We need a see-through door for each pole of a fuse switch, 40,000 a year. Poles stand 32 mm apart. All sizes are in mm from the middle of the bay's mouth.

- It swings up on two 3 mm pins, 44.3 up and 3.3 in front, between ears 28 apart. Ears stand at heights 39 to 49 and −38.5 to −29.
- The fuse, 21 wide and 54 high, reaches 7.4 in front and gives off 6.6 W. Testers must reach it at heights ±17.5 with the door shut.
- The bay's lower wall has its inner face at −47, and a window 9.2 wide from 4.7 to 9 behind the mouth. A screwdriver there releases the door.
- Above the window a lock bar leaves room up to −43.5 at OFF, but only to −45.3 at ON, when the door must stay shut.
- A blocker pushes forward with 4.4 N at height −45.6. The shut door holds it 10 behind the mouth.

Dry cabinet, V-0.

The door has to show the fuse, let a probe in and carry its own latch, so it is one moulding in clear V-0 polycarbonate with 1.6 mm walls.

It is 31.6 mm wide, which leaves 0.4 to the next door, and narrows to 27.4 where the ears pass. The raised face stands 12 mm in front of the mouth. Two dimples guide the probe to cross-shaped openings with 1.4 mm slots. Behind the dimples 1 mm is left to the fuse. Three curved slots near the top let heat out.

The latch is a tongue 8 mm wide and 1.3 thick at its root. Its barb reaches 1 mm into the window, 11.3 mm from the root, and the door's swing lowers it by another 0.3 mm on its way out, so releasing it strains the root by 1.5 × 1.3 × 1.3 / 11.3² = 2.0%. Polycarbonate stands that at a rounded root, but may crack at sharp corners, so the root has a radius of 0.4 mm above and below. At OFF the tongue has 2 mm to rise. At ON the bar lies close above it and the barb cannot leave the window. The tongue's end holds the blocker back.

The part in CadQuery (millimetres):

```python
"""Fuse cover. x runs across, y to the back and z up; the middle of the bay's mouth is at (0, -60, 0)."""

from math import cos, radians, sin
import cadquery as cq

DRAFT = 0.6
PITCH = 32
HALF = PITCH / 2
FACE = -72
BROW = -68
RIM = -60
LOCK_BAR = (-57, -51, -45.3, -41.5)
COVER_WALL, COVER_TOP, COVER_BOTTOM, COVER_WIDE, COVER_NARROW = 1.6, 48.5, -47.3, 15.8, 13.7
HINGE, HINGE_D, EAR_R, LOW_EAR = (-63.3, 44.3), 3, 5.3, (-38.5, -29)
PROBE_Z, PROBE_D, SLOT_R, SLOT_STEP = 17.5, 12.5, 20, 4.1
LATCH_W, LATCH_Z, CATCH_Y, CATCH_Z, NOSE_Y = 8, (-46.7, -45.4), -55.1, -48, LOCK_BAR[1] + 1
ROOT_R = 0.4


def front(y):
    """A workplane whose axes are x and z; it extrudes towards -y."""
    return cq.Workplane("XZ", origin=(0, y, 0))


def rect(plane, u0, u1, v0, v1):
    return plane.moveTo((u0 + u1) / 2, (v0 + v1) / 2).rect(u1 - u0, v1 - v0)


def shield(plane, half, apex, r, height, draft):
    """The raised panel of the cover: straight sides, arched ends."""
    sides = plane.rect(2 * half, 3 * apex).extrude(height, taper=draft)
    return plane.slot2D(2 * apex, 2 * r, 90).extrude(height, taper=draft).intersect(sides)


def curved_slot(plane, top, width):
    mid, inner, outer = top - SLOT_R, SLOT_R - width / 2, SLOT_R + width / 2
    s, c = sin(radians(26)), cos(radians(26))
    return (
        plane.moveTo(-inner * s, mid + inner * c)
        .threePointArc((0, mid + inner), (inner * s, mid + inner * c))
        .tangentArcPoint((outer * s, mid + outer * c), relative=False)
        .threePointArc((0, mid + outer), (-outer * s, mid + outer * c))
        .tangentArcPoint((-inner * s, mid + inner * c), relative=False)
        .close()
    )


def cover_body(inset=0):
    """The outside of a fuse cover, or with an inset the room in it."""
    wide, narrow = COVER_WIDE - inset, COVER_NARROW - inset
    waists = (HINGE[1] - EAR_R - 0.6, LOW_EAR[1] + 0.8, LOW_EAR[0] - 0.8)
    depth = RIM - BROW - inset
    body = rect(front(RIM), -narrow, narrow, COVER_BOTTOM + inset, COVER_TOP - inset).extrude(depth, taper=1)
    for low, high in ((waists[1], waists[0]), (COVER_BOTTOM, waists[2])):
        body = body.union(rect(front(RIM), -wide, wide, low + inset, high - inset).extrude(depth, taper=1))
    body = body.faces("<Y").edges(">Z").fillet(2.2 - inset)
    body = body.union(
        shield(front(BROW + inset), narrow - 0.3, 46.1 - inset, SLOT_R + 0.5 - inset, BROW - FACE, 7)
    )
    body = body.faces("<Y").edges().fillet(0.4 if inset else 0.8)
    # dimples that guide a test probe
    dimples = (
        front(FACE + inset)
        .pushPoints([(0, PROBE_Z), (0, -PROBE_Z)])
        .circle((PROBE_D + 1.5 * inset) / 2)
        .extrude(-2, taper=25)
    )
    return body.cut(dimples)


cover = cover_body().cut(cover_body(COVER_WALL))

for width, height in ((9.6, 1.4), (1.4, 9.6)):
    cover = cover.cut(
        front(FACE).pushPoints([(0, PROBE_Z), (0, -PROBE_Z)]).rect(width, height).extrude(-4)
    )
cover = cover.cut(
    front(FACE).pushPoints([(0, 25.8), (0, -25.8)]).rect(1.8, 2.4).extrude(-4).edges("|Y").fillet(0.8)
)
for k in range(3):
    cover = cover.cut(curved_slot(front(FACE), 33.8 + k * SLOT_STEP, 2.1).extrude(-4))

# hinge holes
cover = cover.cut(
    cq.Workplane("YZ").moveTo(*HINGE).circle((HINGE_D + 0.25) / 2).extrude(HALF, both=True)
)

# this gap frees the latch
cover = cover.cut(
    rect(front(RIM), -LATCH_W / 2 - 1.2, LATCH_W / 2 + 1.2, -COVER_TOP - 1, LATCH_Z[1])
    .extrude(RIM - BROW - COVER_WALL)
)

# latch
cover = cover.union(
    rect(front(BROW + COVER_WALL), -LATCH_W / 2, LATCH_W / 2, *LATCH_Z)
    .extrude(-(NOSE_Y - BROW - COVER_WALL), taper=DRAFT)
)

# a radius above and below the latch's root keeps it from cracking
root, low, high = BROW + COVER_WALL, LATCH_Z[0] - ROOT_R, LATCH_Z[1] + ROOT_R
bend = ROOT_R * sin(radians(45))
cover = cover.union(
    cq.Workplane("YZ")
    .moveTo(root - 0.2, low)
    .lineTo(root, low)
    .threePointArc((root + ROOT_R - bend, low + bend), (root + ROOT_R, LATCH_Z[0]))
    .lineTo(root + ROOT_R, LATCH_Z[1])
    .threePointArc((root + ROOT_R - bend, high - bend), (root, high))
    .lineTo(root - 0.2, high)
    .close()
    .extrude(LATCH_W / 2, both=True)
)
cover = cover.union(
    rect(cq.Workplane("YZ"), CATCH_Y, NOSE_Y - 1, CATCH_Z, LATCH_Z[0] + 0.4)
    .extrude(LATCH_W / 2 - 0.5, both=True)
)

# the barb's ramp runs up to the nose
cover = cover.cut(
    cq.Workplane("YZ")
    .polyline([(CATCH_Y + 0.6, CATCH_Z), (NOSE_Y, CATCH_Z), (NOSE_Y, LATCH_Z[1] - 0.7)])
    .close()
    .extrude(LATCH_W / 2, both=True)
)

result = cover
```
